We need a watertight cover for the encoder at the back of a servo motor; it also carries the encoder's receptacle. Take the bracket's seat as zero, positive to the rear.

The seat is 114 mm across, with a pilot of 83.94 mm, 3 high, and four M4 threads on a 100 mm circle at 45°. The encoder is 48 mm across and reaches from 12 to 40. Its spring mount, with its screws, reaches a radius of 41 from 3 to 6 mm. Behind the encoder, a loop of six thin wires needs room to 55.

The receptacle points straight up, centred at 42, with its gasket face 61.5 above the axis. It has a 38.1 mm square flange, M3 screws on a 29.36 mm square and a 28.5 mm barrel; with its solder cups it reaches 14 mm below the flange.

The cover may end no further back than 90. It runs near 95 °C, outdoors-wet at worst (IP67). 10,000 a year.

A round pot with a square tower on its side, at this volume, is a die casting in A380. The pot draws along the axis, and one slide opens the tower from above.

Walls are about 2.8 mm. The pot is 60 mm long, which leaves the wire loop about 2 mm before the end wall. The tower is about 39 mm square round a 33 mm room. Posts in its corners take the M3 threads, so the barrel and its wires pass freely between them.

At the mouth a 12 mm high ring carries the four screw bosses. The bore is turned to 84 mm over the pilot. In front of it, a recess of 89.4 mm, 1.55 deep, squeezes a 2 mm O-ring by 22% against the seat. Short fins along the pot add surface for heat and draw with the main die. Only the mouth, the tower's top and the screw holes are machined; then the cover is painted with these masked, since the bore has only 0.03 mm a side over the pilot, which a coat of paint would fill.

CAD program (FreeCAD, mm):

```python
"""Encoder cover. z = 0 is the bracket's seat; z points to the rear and y up.

A name that ends in _AT is a distance behind the motor's mounting face, which lies 210 in front of the seat.
"""

import FreeCAD as App
import Part
from FreeCAD import Vector
from math import acos, cos, degrees, radians, sin, tan

STOCK = 0.6  # left on faces that are machined
DRAFT = 1.2
FLANGE = 180
FLANGE_T = 20
FRAME_AT, FRAME_L = FLANGE_T, 152
REAR_AT = FRAME_AT + FRAME_L
REAR_L = 38
COVER_PILOT_D = 84
COVER_PILOT_H = 3
COVER_AT, COVER_L, COVER_R, COVER_WALL = REAR_AT + REAR_L, 60, 41, 2.8
COVER_RING_R, COVER_RING_H, COVER_SCREWS = 48.5, 12, 100
COVER_GLAND_D = 89.4
COVER_GLAND_H = 1.55
COVER_FIN_PITCH, COVER_FIN_TIP, COVER_FIN_T, COVER_FIN_END = 8.4, 47.5, 3.2, 57
COVER_RIBS, COVER_RIB_TIP = (30, 39, 48), 45.5
TOWER = 39
TOWER_TOP = 61.5
TOWER_AT = 252
TOWER_ROOM = 33
TOWER_FRONT = TOWER_AT - COVER_AT - TOWER / 2
SIGNAL_SHELL = (31.75, 38.1, 29.36, 28.5)  # MS3102A20-29P, 1 1/4-18
THREADS = {3: (0.5, 2.5, 3.4), 4: (0.7, 3.3, 4.5), 8: (1.25, 6.8, 9), 12: (1.75, 10.2, 13.5)}
SMALL_THREAD_L = 7

AXIS = Vector(0, 0, 1)


def slope(angle):
    return tan(radians(angle))


def polar(radius, angle, z=0):
    return Vector(radius * cos(radians(angle)), radius * sin(radians(angle)), z)


def circle_of(diameter, count, first=0):
    return [polar(diameter / 2, first + 360 * k / count) for k in range(count)]


def square_of(pitch):
    return [(x * pitch / 2, y * pitch / 2) for x, y in ((1, 1), (-1, 1), (-1, -1), (1, -1))]


def toward(start, end, distance):
    return start + (end - start).normalize() * distance


def outline(corners):
    """A closed wire through corners (point, radius); a radius of 0 leaves the corner sharp."""
    arcs, ends = [], []
    for i, (point, radius) in enumerate(corners):
        if not radius:
            arcs.append(None)
            ends.append((point, point))
            continue
        before = (corners[i - 1][0] - point).normalize()
        after = (corners[(i + 1) % len(corners)][0] - point).normalize()
        half = before.getAngle(after) / 2
        start = point + before * (radius / tan(half))
        end = point + after * (radius / tan(half))
        middle = toward(point, point + before + after, radius / sin(half) - radius)
        arcs.append(Part.Arc(start, middle, end).toShape())
        ends.append((start, end))
    edges = []
    for i, arc in enumerate(arcs):
        if arc:
            edges.append(arc)
        edges.append(Part.LineSegment(ends[i][1], ends[(i + 1) % len(ends)][0]).toShape())
    return Part.Wire(edges)


def turned(*corners):
    """A round piece from half of its section, through (radius, z); a third number rounds that corner."""
    wire = outline([(Vector(c[0], 0, c[1]), c[2] if len(c) > 2 else 0) for c in corners])
    return Part.Face(wire).revolve(Vector(0, 0, 0), AXIS, 360)


def polygon(points, z):
    points = [Vector(x, y, z) for x, y in points]
    return Part.makePolygon(points + points[:1])


def drafted_block(x0, x1, y0, y1, height, taper):
    """A block that stands on the ring's unmachined face and narrows to the rear."""
    inset = height * slope(taper)
    lower = polygon([(x0, y0), (x1, y0), (x1, y1), (x0, y1)], -STOCK)
    upper = polygon([(x0 + inset, y0 + inset), (x1 - inset, y0 + inset),
                     (x1 - inset, y1 - inset), (x0 + inset, y1 - inset)], height - STOCK)
    return Part.makeLoft([lower, upper], True, True)


def drilled_depth(size, length):
    """How deep the tap drill goes for a thread of that length."""
    return length + 1.5 * THREADS[size][0]


def tapped_hole(size, length):
    """A blind tapped hole, from its mouth down: the thread, and the drilled end with its point."""
    core, depth = THREADS[size][1] / 2, drilled_depth(size, length)
    return turned((0, 0), (size / 2, 0), (size / 2, -length), (core, -length), (core, -depth), (0, -depth - core / slope(70)))


COVER_HOLES = circle_of(COVER_SCREWS, 4, 45)
HALF = FLANGE / 2


def posted_square(side, pitch, post, height, inset):
    """A square room with a post in each corner, round the receptacle's screws."""
    s = side / 2 - inset
    p = (pitch - post) / 2 - inset
    tip, root = 1.5 - inset, post / 2 + inset
    corners = [(s, p, tip), (p, p, root), (p, s, tip),
               (-p, s, tip), (-p, p, root), (-s, p, tip),
               (-s, -p, tip), (-p, -p, root), (-p, -s, tip),
               (p, -s, tip), (p, -p, root), (s, -p, tip)]
    return outline([(Vector(x, height, TOWER_AT - COVER_AT + z), radius) for x, z, radius in corners])


def tower_core():
    """The slide that opens the cover's tower."""
    top, depth = TOWER_TOP + 2, 34
    return Part.makeLoft([posted_square(TOWER_ROOM, SIGNAL_SHELL[2], 6, top, 0),
                          posted_square(TOWER_ROOM, SIGNAL_SHELL[2], 6, top - depth, depth * slope(1.6))], True, True)


def cover_room():
    inner, mouth, end = COVER_R - COVER_WALL, COVER_PILOT_D / 2 - STOCK, COVER_L - COVER_WALL + 0.2
    room = turned((0, -STOCK), (mouth + 0.3, -STOCK), (mouth - 0.8, TOWER_FRONT + 9, 1), (0, TOWER_FRONT + 9))
    # behind the ring, the wide mouth goes on only below the tower
    height = TOWER_FRONT + 2
    sections = []
    for rise in (0, height):
        grown = rise * slope(1.8)
        side = TOWER / 2 - 3 - grown
        sections.append(polygon([(-HALF, -HALF), (HALF, -HALF), (HALF, HALF), (side, HALF), (side, grown),
                                 (-side, grown), (-side, HALF), (-HALF, HALF)], COVER_RING_H - 3.5 + rise))
    room = room.cut(Part.makeLoft(sections, True, True))
    return room.fuse(turned((0, 0), (inner + 0.3, 0), (inner - 1.2, end, 1.5), (0, end))).removeSplitter()


def tower_block():
    return drafted_block(-TOWER / 2 - 1, TOWER / 2 + 1, 20, TOWER_TOP + 1.4, TOWER_FRONT + TOWER + STOCK, DRAFT * 0.8)


def tower_step():
    """The room in front of the tower, above the ring: the die's core half fills it."""
    return turned((COVER_RING_R + 0.1, -STOCK), (HALF, -STOCK), (HALF, TOWER_FRONT), (COVER_RING_R + 0.6, TOWER_FRONT, 1))


def ring_outline(z):
    """The ring with its four ears at that height; the draft rounds the corners between them."""
    ear_r, ear_at = 5.5, COVER_SCREWS / 2
    inset = (z + STOCK) * slope(2)
    corner = degrees(acos((COVER_RING_R ** 2 + ear_at ** 2 - ear_r ** 2) / (2 * COVER_RING_R * ear_at)))
    centre = Vector(0, 0, z)
    edges = []
    for angle in (45, 135, 225, 315):
        ear = polar(ear_at, angle, z)
        first, last = polar(COVER_RING_R, angle - corner, z), polar(COVER_RING_R, angle + corner, z)
        a, b = toward(first, centre, inset), toward(first, ear, inset)
        c, d = toward(last, ear, inset), toward(last, centre, inset)
        following = polar(COVER_RING_R - inset, angle + 90 - corner, z)
        edges += [Part.Arc(a, toward(first, (a + b) * 0.5, inset), b).toShape(),
                  Part.Arc(b, polar(ear_at + ear_r - inset, angle, z), c).toShape(),
                  Part.Arc(c, toward(last, (c + d) * 0.5, inset), d).toShape(),
                  Part.Arc(d, polar(COVER_RING_R - inset, angle + 45, z), following).toShape()]
    return Part.Wire(edges)


def cover_casting():
    ring = Part.makeLoft([ring_outline(0), ring_outline(COVER_RING_H)], True, True)
    body = turned((0, COVER_RING_H), (COVER_R, COVER_RING_H), (COVER_R - 1, COVER_L, 3), (0, COVER_L))
    fins = []
    for k in range(-2, 3):
        y = k * COVER_FIN_PITCH
        for x in (-COVER_FIN_TIP, COVER_FIN_TIP - 14):
            fins.append(drafted_block(x, x + 14, y - COVER_FIN_T / 2, y + COVER_FIN_T / 2, COVER_FIN_END + STOCK, DRAFT * 0.6))
    rib_block = drafted_block(COVER_RIB_TIP - 8, COVER_RIB_TIP, -COVER_FIN_T / 2, COVER_FIN_T / 2, COVER_FIN_END + STOCK, DRAFT * 0.6)
    for rib in COVER_RIBS:
        for a in (rib, -rib, 180 - rib, 180 + rib):
            fins.append(rib_block.rotated(Vector(0, 0, 0), AXIS, a))
    tower = tower_block().cut(tower_step())
    casting = ring.multiFuse([body, tower] + fins).removeSplitter()
    return casting.cut(cover_room()).cut(tower_core())


COVER_BORE = [(COVER_GLAND_D / 2, 0), (COVER_GLAND_D / 2, COVER_GLAND_H), (COVER_PILOT_D / 2 + 0.3, COVER_GLAND_H), (COVER_PILOT_D / 2, COVER_GLAND_H + 0.3),
              (COVER_PILOT_D / 2, COVER_PILOT_H + 1), (COVER_PILOT_D / 2 - 1, COVER_PILOT_H + 2)]

cover = cover_casting()
cover = cover.cut(turned((0, -2), (HALF, -2), (HALF, 0), *COVER_BORE, (0, COVER_BORE[-1][1])))
for hole in COVER_HOLES:
    cover = cover.cut(Part.makeCylinder(THREADS[4][2] / 2, COVER_RING_H + 2, hole - AXIS))
cover = cover.cut(Part.makeBox(FLANGE, 10, FLANGE, Vector(-HALF, TOWER_TOP, -HALF)))
screw_hole = tapped_hole(3, SMALL_THREAD_L).rotated(Vector(0, 0, 0), Vector(1, 0, 0), -90)
for x, z in square_of(SIGNAL_SHELL[2]):
    cover = cover.cut(screw_hole.translated(Vector(x, TOWER_TOP, TOWER_AT - COVER_AT + z)))

result = cover.removeSplitter()
Part.show(result)
```
